Both main springs of an indoor circuit breaker's mechanism (800 a year, 10,000 operations, -25 to 40 °C) are anchored on one bar that crosses its two 10 mm side plates through 30 mm bores and must not wander sideways. Counted rightward from the left plate's inner face, the right plate's inner face is at 190 mm; the opening spring's hook, of 8 mm wire and 32 mm wide inside, pulls down at -66 mm with up to 1.9 kN; and the closing spring's strut pushes up at 289 mm with up to 4.9 kN, through an eye with a 20 mm bush 20 mm long that rocks about 7° to either side.

The larger force acts far outside the plates, so the right-hand overhang sizes the bar. From the middle of the right plate to the strut is 94 mm, and 4.9 kN x 94 mm = 461 N m. In the 30 mm seat that is 174 MPa, which C45 bright bar carries. The bar keeps this diameter right up to the eye and only there steps down to a 19.96 mm journal, where 50 N m remain and give 64 MPa. A groove beyond the journal takes the clip that holds the eye.

Between the plates the bar is 35 mm thick. The two shoulders, 2.5 mm high, lock it endways without a fastener. Everything outside them is 30 mm or less, so each plate slides over its end.

The left end needs only 25 mm: 1.9 kN x 55 mm beside the plate gives 68 MPa. A neck 20 mm in diameter and 9 mm wide keeps the 8 mm hook in place.

All the steps share one axis, so the bar is turned.

The model, in CadQuery:

```python
"""Spring bar. The upper anchor of the closing spring's strut (right) and the opening spring (left).

Z runs rightward along the bar; z = 0 lies 64 mm to the right of the left plate's inner face.
"""

import cadquery as cq

RUNNING = 0.04
BUSH_L = 20
PLATE_L = -64
PLATE_R = 126
PLATE_T = 10
SMALL_D = 20
BAR_SEAT = 30
CLOSING_X = 225
OPENING_X = -130
STRUT_SHOULDER, STRUT_GROOVE = CLOSING_X - BUSH_L / 2 - 0.2, CLOSING_X + BUSH_L / 2 + 0.2
BAR_NECK = 20
OPENING_SPRING = dict(wire=8, outside=48, turns=22, free=256)  # 0.8 kN open, 1.9 kN closed, 53 J; with the contact springs it opens the breaker's contacts at 1.5 m/s
HOOK_ROOM = OPENING_SPRING["wire"] / 2 + 0.5  # half the width of the necks that it hangs in


def stepped(start, *steps, edge=0.5):
    """A shaft along Z from start, in steps of (diameter, end), with both ends chamfered."""
    profile = [(0, start)]
    for d, end in steps:
        profile += [(d / 2, start), (d / 2, end)]
        start = end
    profile.append((0, start))
    shaft = cq.Workplane("XZ").polyline(profile).close().revolve(360, (0, 0, 0), (0, 1, 0))
    return shaft.faces("<Z or >Z").edges().chamfer(edge)


def strut_journal():
    """The steps of a pin that carries an eye of the strut: journal, the clip's groove and tip."""
    return (SMALL_D - RUNNING, STRUT_GROOVE), (12, STRUT_GROOVE + 1.35), (16, STRUT_GROOVE + 4)


seat = BAR_SEAT - RUNNING
result = stepped(
    OPENING_X - 9,
    (25, OPENING_X - HOOK_ROOM),
    (BAR_NECK, OPENING_X + HOOK_ROOM),
    (25, PLATE_L - PLATE_T - 1),
    (seat, PLATE_L),
    (35, PLATE_R),
    (seat, STRUT_SHOULDER),
    *strut_journal(),
    edge=1,
)
```
